A rover's stop button and main switch are sunk into its lid, and this part holds both from below.
- Datum: the lid's underside, at the stop's axis. The lid is 2.28 mm thick, with openings of 62 mm round the stop and 40 mm round the switch, whose axis is at x -70.
- M3 screws come down through the lid at x -95 and 31, y ±28.
- Stop: M16 barrel, 16.2 mm hole, nut below. Its head is 30 mm across and ends 27 mm above its seat. It must stand 5 to 10 mm proud of the lid, for a flat palm. The top panel, a solar panel, stands 12 mm above the lid and ends at y -57.
- Switch: M12 barrel, 12.2 mm hole, for a 3 mm panel. It goes in from below; its lever ends 26.5 mm above the panel's upper face and must not stand proud of the lid. A groove 2 mm wide and 0.8 deep on its +x side stops it turning.
- A palm may press with 150 N.
- Sand falls in; it must not get below.
- Easy to spot. Four a year.

Two cups of different depth on one flange would take several sheet parts and seams. Printed in nylon powder they are one closed piece, with no mould for four a year. It is made in yellow.

The depths follow from the controls. With its seat 17 mm below the lid's underside, the stop ends 27 - 17 - 2.28 = 7.7 mm above the lid. At 25 mm the switch's lever stays 0.8 mm below the top, where a sleeve can't catch it.

The cups match the lid's openings, 62 and 40 mm, with 2.5 mm walls. Their floors are 3.04 mm, which suits the switch's panel thickness. A rib 1.8 mm wide enters the switch's groove. The floors are otherwise closed, so sand collects there and can be brushed out. A bead of silicone shuts the seam between flange and lid.

The flange is 138 x 70 mm and 6 mm thick, enough for 4 mm threaded inserts, since screws cut into nylon wear out. The palm's 150 N on the stop's floor is to be tested.

The model, in FreeCAD:

```python
"""Control well. Hangs under the lid, whose underside is z = 0; the stop's axis is at x = 0, y = 112.

The stop's head stands 7.7 above the lid, and a palm 110 across clears the top panel; the main switch lies below the lid's top."""

import FreeCAD as App
import Part
from FreeCAD import Vector

PLATE = 3.04
INSERT_HOLE = 4
BEZEL = 6
CONTROL_Y, CONTROLS = 112, {"stop": (0, 62, 17, 16.2), "switch": (-70, 40, 25, 12.2)}  # wells in the lid behind the top panel: x, diameter, depth, hole
WELL_WALL, WELL_SCREWS, WELL_MIDDLE = 2.5, (63, 28), (-32, CONTROL_Y)
SWITCH_KEY = (1.8, 0.8)  # keeps the switch from turning in its hole


def corners(half, middle=(0, 0)):
    return [(middle[0] + a * half[0], middle[1] + b * half[1]) for a in (-1, 1) for b in (-1, 1)]


def block(x, y, z):
    """A box between (from, to) along each axis."""
    return Part.makeBox(x[1] - x[0], y[1] - y[0], z[1] - z[0], Vector(x[0], y[0], z[0]))


def barrel(d, z0, z1, middle):
    return Part.makeCylinder(d / 2, z1 - z0, Vector(middle[0], middle[1], z1), Vector(0, 0, -1))


CONTROL_SCREWS = corners(WELL_SCREWS, WELL_MIDDLE)

half_x, half_y = WELL_SCREWS[0] + BEZEL, WELL_SCREWS[1] + BEZEL + 1
well = block((WELL_MIDDLE[0] - half_x, WELL_MIDDLE[0] + half_x), (WELL_MIDDLE[1] - half_y, WELL_MIDDLE[1] + half_y), (-BEZEL, 0))
well = well.makeFillet(BEZEL, [e for e in well.Edges if e.BoundBox.ZLength > BEZEL / 2])

(x, _, depth, hole), (width, rise) = CONTROLS["switch"], SWITCH_KEY
key = block((x + hole / 2 - rise, x + hole), (CONTROL_Y - width / 2, CONTROL_Y + width / 2), (-depth - PLATE, -depth))

for x, d, depth, hole in CONTROLS.values():
    middle = (x, CONTROL_Y)
    well = well.fuse(barrel(d + 2 * WELL_WALL, -depth - PLATE, 0, middle)).removeSplitter()
    well = well.cut(barrel(d, -depth, 0, middle))
    well = well.cut(barrel(hole, -depth - PLATE, -depth, middle).cut(key))

well = well.cut([barrel(INSERT_HOLE, -BEZEL, 0, p) for p in CONTROL_SCREWS])

result = well
Part.show(result)
```
